This is the moving plate of a spring-applied holding brake: springs push it 0.2 mm against a friction disc, and a ring magnet pulls it back. The magnet's face has an inner pole from 58 to 68 mm in diameter, a coil from 68 to 90 and an outer pole from 90 to 112. Six 8 mm springs of 74 N press on a 102 mm circle at 20° and every 60°. Three fixed 8 mm posts on the same circle, at 110° and every 120°, guide the plate and take its half of 13.3 N m. The friction disc is 90 mm across. The brake runs dry, and 2,500 plates are needed a year.

The plate closes the magnet's circuit, so it must be soft magnetic steel, and S235 is enough. It covers both poles, 112 mm outside and 58 inside.

Flux from the inner pole, 990 mm², crosses the plate at a diameter of 68 mm. At 4.8 mm thick the section there is π × 68 × 4.8 = 1,025 mm², so the plate doesn't choke it. Extra thickness would only add mass to move.

Three slots, 8.3 mm wide and open to the rim, slide on the posts with 0.15 mm a side. They end 46.9 mm from the centre, outside the friction disc's 45 mm, so the rubbing face stays whole.

The outline is flat, so it is laser cut. Both faces are then ground, because the stroke is only 0.2 mm, and the plate is zinc plated against rust.

The part in CadQuery (millimetres):

```python
"""Brake armature."""

import cadquery as cq

YOKE_D = 112
BRAKE_CIRCLE = 102
ARMATURE_T = 4.8
PLATE_BORE = 58
POSTS = 3
POST_ANGLE = 110
POST_D = 8


def notches(circle, count, angle, width):
    """Notches that run outward from a circle of posts."""
    return (
        cq.Workplane("XY")
        .polarArray(circle / 2 + width, angle, 360, count)
        .slot2D(3 * width, width)
    )


armature = (
    cq.Workplane("XY")
    .circle(YOKE_D / 2)
    .circle(PLATE_BORE / 2)
    .extrude(ARMATURE_T)
    .cut(notches(BRAKE_CIRCLE, POSTS, POST_ANGLE, POST_D + 0.3).extrude(ARMATURE_T))
)

result = armature
```
